Four axes of a pipetting robot find their zero when a blade enters a slotted optical sensor. One blade is to serve all four. Take the outer of its two M3 mounting holes as the datum, A; the other, B, is 8 mm nearer the sensor.

- The sensor's slot is 5 mm wide. It reaches from 2 mm below to 3 mm above the surface that the blade is screwed to.
- On two axes a side of the blade faces the slot's floor. At home the sensor's middle, 8 mm thick along the blade, is 42 mm from A, and the slot's floor is 6 mm beside the line of the holes.
- On the other two its end faces the slot's floor. At home the slot's mouth is at most 38 mm from A and its floor at least 47 mm.
- It touches nothing and carries no load; speeds reach 400 mm/s.
- 320 a year.

A flat strip does all four jobs. I cut it by laser from 1 mm stainless 304, which blocks the light, needs no coating and lies in the middle of the slot with 2 mm free on each side. Tumbling takes off the burr.

The strip is 50 mm long, with A 4 mm from one end. The other end is then 46 mm from A. Where its side faces the floor, it reaches 4 mm past the sensor's middle and so covers its full thickness. Where its end does, it goes at least 8 mm into the slot and stops 1 mm short of the floor at the tightest.

Its width of 8 mm leaves 2 mm between its side and the slot's floor. The two holes are 3.4 mm, plain clearance for M3, and the corners have a radius of 1 mm.

CAD program (CadQuery, mm):

```python
"""Home flag. The origin lies at the end next to A, on the line of the holes and on the face that is screwed down; A is at x = 4, B at x = 12."""

import cadquery as cq

FLAG = (50, 8, 1)
FLAG_HOLES = (4, 12)
THREADS = {3: (0.5, 3.4, 5.5, 5.7, 1.65, 5.5, 2.4), 4: (0.7, 4.5, 7, 7.6, 2.2, 7, 3.2), 5: (0.8, 5.5, 8.5, 9.5, 2.75, 8, 4.7), 6: (1, 6.6, 10, 10.5, 3.3, 10, 5.2), 8: (1.25, 9, 13, 14, 4.4, 13, 6.8)}

flag = (
    cq.Workplane("XY")
    .box(*FLAG, centered=(False, True, False))
    .edges("|Z")
    .fillet(1)
    .faces(">Z")
    .workplane(origin=(0, 0, FLAG[2]))
    .pushPoints([(x, 0) for x in FLAG_HOLES])
    .hole(THREADS[3][1])
)

result = flag
```
